A servo motor's rotor turns at 8,000 rpm and must be balanced at both ends by taking metal away. Design the piece that gives up this metal, one for each end.

- Seat on the steel shaft: knurled, 17.53 across. From the hub outward, a groove 2.2 wide and 16 across comes first, then 3.8 of seat.
- It stops against the hub, 23 across, and closes the ends of the magnet pockets, which begin 8.3 from the axis. It must not short the magnets' flux.
- The whole rotor passes a 26 mm bore at assembly.
- Room along the shaft: 7 mm.
- Correction: at least 3 g·mm within a quarter turn, without harm to the seat.
- It must stay tight up to 120 °C.
- Quantity: 1,200 a year.

Brass suits this: it isn't magnetic, so it can lie against the magnets' ends, and it is dense, so small holes remove enough. Free-cutting C360 bar is turned and parted off complete.

The ring is 23 across, flush with the hub, which clears the 26 bore by 1.5 mm all round. With a 17.5 bore its wall is 2.75, enough to cover most of each magnet's end. It is 6 long, so it bridges the groove and, less the chamfer at its outer end, grips on 3.5 mm of knurl. At 120 °C brass outgrows steel by 17.5 x 9e-6 x 100 = 0.016 mm, half of the 0.03 press fit, so the knurl's bite secures it.

A hole 1.5 across and 4 deep in the end face takes out 7.1 mm³, or 0.06 g, and leaves 0.6 mm beside the seat. At a radius of 10.1 that is 0.6 g·mm, so six holes side by side correct about 3.4. They are drilled only when the rotor is balanced.

Chamfers of 0.3 on all edges help the ring onto its seat.

The model, in CadQuery:

```python
"""Balance ring."""

import cadquery as cq

HUB_D = 23
RING_BORE, RING_W = 17.5, 6
SHAFT_CHAMFER = 0.3

result = (
    cq.Workplane("XY")
    .circle(HUB_D / 2)
    .circle(RING_BORE / 2)
    .extrude(RING_W)
    .faces("<Z or >Z")
    .edges()
    .chamfer(SHAFT_CHAMFER)
)
```
